On our surface grinder, two dogs clamped on a round rail beside the saddle set the ends of its cross travel. I need the post that holds the rail, one at each end: two a machine, 400 a year.

The rail is drawn bar, 12 in diameter and 530 long, parallel to the travel. Its axis lies 38 out from the saddle's flat side and 10 below the lower edge of that side. The posts stand 510 apart between centres, and the dogs need at least 400 of free rail between them. A beam of the saddle juts out 60 above the same lower edge, so stay under it.

The only working load is the light upward push of a limit switch's plunger on a dog. The rail must sit without play, yet come out when a dog is changed. Coolant drips on all of this.

Because the rail lies below the edge of the saddle's side, the post has to be screwed on above that edge and reach down and out. That gives an L-shaped profile, which is milled from C45 bar; 400 plain pieces a year do not call for a casting pattern. It is blackened.

The upright is 12 thick and rises 30 above the saddle's lower edge. Two M6 screws sit side by side, 20 above the edge. The inside corner has a radius of 8, which ends 3 short of the screw heads.

The arm is 26 high and reaches 50 out. The post is 30 wide, which leaves 510 - 30 = 480 of rail for the dogs.

The bore is 12.2, so the bar slides in. An M6 set screw from outside presses the rail against the inner side of the bore and takes up the play. The bore's centre is 0.1 further out than the rail's, so the pressed rail lies at 38. Outside the bore 5.8 of steel is left for the thread.

The part in OpenSCAD (millimetres):

```openscad
// Rail post. x = 0 is the saddle's flat side, y = 0 the middle of the post's width,
// and z = 0 the height of the rail's axis, 10 below the saddle's lower edge.

$fn = 96;
eps = 0.01;

APRON_HALF = 420;
RAIL_X = 458;
RAIL_D = 12;
RAIL_POST_W = 30;
RAIL_POST_BORE = 12.2;
RAIL_SET_SCREW_D = 6;
CLEARANCE = 6.6;  // M6, ISO 273 medium

out = RAIL_X - APRON_HALF;
plate = 12;           // thickness of the upright, the grip of its screws
bottom = -12;
arm_top = 14;
top = 40;
corner_r = 4;
inner_r = 8;
screw_y = 8;
screw_z = 30;

// The side view, drawn in (x, z).
module rail_post_outline() {
    // upright
    translate([0, bottom])
        square([plate, top - bottom]);

    // arm with rounded end
    hull() {
        translate([0, bottom])
            square([plate, arm_top - bottom]);
        for (z = [bottom + corner_r, arm_top - corner_r])
            translate([out + 12 - corner_r, z])
                circle(corner_r);
    }

    // fillet between upright and arm
    difference() {
        translate([plate - eps, arm_top - eps])
            square(inner_r + eps);
        translate([plate + inner_r, arm_top + inner_r])
            circle(inner_r);
    }
}

difference() {
    rotate([90, 0, 0])
        linear_extrude(RAIL_POST_W, center = true)
            rail_post_outline();

    // the set screw presses the rail to its far side
    translate([out + (RAIL_POST_BORE - RAIL_D) / 2, 0, 0])
        rotate([90, 0, 0])
            cylinder(d = RAIL_POST_BORE, h = RAIL_POST_W + 2 * eps, center = true);

    // set screw
    translate([out, 0, 0])
        rotate([0, 90, 0])
            cylinder(d = RAIL_SET_SCREW_D, h = 12 + eps);

    // clearance holes for the screws into the saddle's side
    for (y = [-screw_y, screw_y])
        translate([-eps, y, screw_z])
            rotate([0, 90, 0])
                cylinder(d = CLEARANCE, h = plate + 2 * eps);
}
```
